- Two of these tie the side cheeks of a wheelchair's seat column together, so that both cheeks bend as one.
- The cheeks' inner faces are flat, parallel and 88 mm apart.
- Each cheek has a 9 mm hole in line with the spacer. An M8 x 16 button-head screw comes in from outside, and its head bears 6.4 mm from the inner face.
- Clamping force: up to 10 kN a screw.
- A moving actuator passes on one side and cables on the other; stay within a 20 mm circle about the screws' axis.
- Closed, dry space. 120 a year.

The distance between the cheeks fixes the length at 88 mm, and squareness matters more than strength. A round bar faced and tapped at both ends on the lathe gives both cheaply.

The diameter is 14 mm. Between the cheek's 9 mm hole and the bar's 0.5 mm chamfer a ring of 69 mm² stays in contact, so 10 kN presses with 145 MPa. 6061 aluminium bears that, and 3 mm remain free all round to the actuator and cables.

The screws reach 16 - 6.4 = 9.6 mm into the bar, which is 1.2 diameters of thread in aluminium. The threads are cut 16 mm deep, so a screw never bottoms before the cheek is tight. The middle of the bar stays solid.

The part in FreeCAD (millimetres):

```python
"""Spacer."""

import math
import FreeCAD as App
import Part
from FreeCAD import Vector

CHEEK_FLOOR = 44
SPACER_R = 7
PITCH = {2.5: 0.45, 3: 0.5, 4: 0.7, 5: 0.8, 6: 1, 8: 1.25, 10: 1.5, 16: 1}  # ISO metric coarse; M16 fine


def hole(shape, d, a, b):
    """Hole of diameter d from a to b along Z."""
    return shape.cut(Part.makeCylinder(d / 2, abs(b - a), Vector(0, 0, a), Vector(0, 0, b - a)))


def tapped(shape, m, a, b):
    """Blind thread from a to b, with the tapping drill's run-on."""
    shape = hole(shape, m, a, b)
    return hole(shape, round(m - PITCH[m] + 0.001, 1), b, b + math.copysign(2 * PITCH[m], b - a))


SIDES = (1, -1)
r = SPACER_R
half = CHEEK_FLOOR
m = 8
deep = 16

shaft = Part.makeCylinder(r, 2 * half, Vector(0, 0, -half))
shaft = shaft.makeChamfer(0.5, [e for e in shaft.Edges if isinstance(e.Curve, Part.Circle)])
for s in SIDES:
    shaft = tapped(shaft, m, s * half, s * (half - deep))

result = shaft
Part.show(result)
```
